- Joins a thin capillary to the much wider evaporator tube of a small R134a chiller and closes the space between them.
- Datum: the evaporator tube's mouth, which faces straight down. The tube is 304 stainless, 10 mm outside, drilled to 8.1 mm for a depth of 8 mm.
- The capillary is copper, 2.2 mm outside. It comes from below on the same axis and passes right through into the tube.
- Both joints are brazed: the one to the evaporator on the bench, the one to the capillary later, in the cabinet. The second heating must not shift the first joint.
- A foam sleeve of 10 mm bore is closed round the tube and this part against dew.
- Pressure is 20 bar at most, and the joint runs cold.
- 2,000 a year.

A stepped plug with a hole through it fills the gap between the two tubes. It is turned from brass bar in one set-up, so bore and plug run true and both brazing gaps stay even.

The plug is 7.94 mm across in the 8.1 mm socket, and the bore is 2.3 mm for the 2.2 mm capillary. That gives gaps of 0.08 and 0.05 mm all round for the alloy to fill. The plug's end is chamfered by 0.5 mm to find the socket.

Below it a head 4 mm thick stops against the tube's end and sets the depth. The first joint uses an alloy with a higher melting point, so it stays solid when the second is heated. The head is 10 mm across, flush with the tube, so the foam sleeve closes over both.

At 20 bar the pressure pushes with 2 × 51.5 mm² = 103 N. Over about 187 mm² of brazed surface that is 0.6 MPa.

CAD program (FreeCAD, mm):

```python
"""Reducer."""

import FreeCAD as App
import Part
from FreeCAD import Vector

COIL_TUBE = (10, 1.2)
SUCTION_TUBE = (7.94, 0.8)
CAPILLARY_TUBE = (2.2, 0.6)
SOCKET_LAP = 8
REDUCER_HEAD = 4


def turned(*profile):
    """A round body from its (radius, z) profile."""
    points = [Vector(r, 0, z) for r, z in profile]
    face = Part.Face(Part.makePolygon(points + points[:1]))
    return face.revolve(Vector(0, 0, 0), Vector(0, 0, 1), 360)


bore, plug, head = CAPILLARY_TUBE[0] / 2 + 0.05, SUCTION_TUBE[0] / 2, COIL_TUBE[0] / 2

result = turned((bore, -REDUCER_HEAD), (head, -REDUCER_HEAD), (head, 0), (plug, 0), (plug, SOCKET_LAP - 0.5),
                (plug - 0.5, SOCKET_LAP), (bore, SOCKET_LAP))
Part.show(result)
```
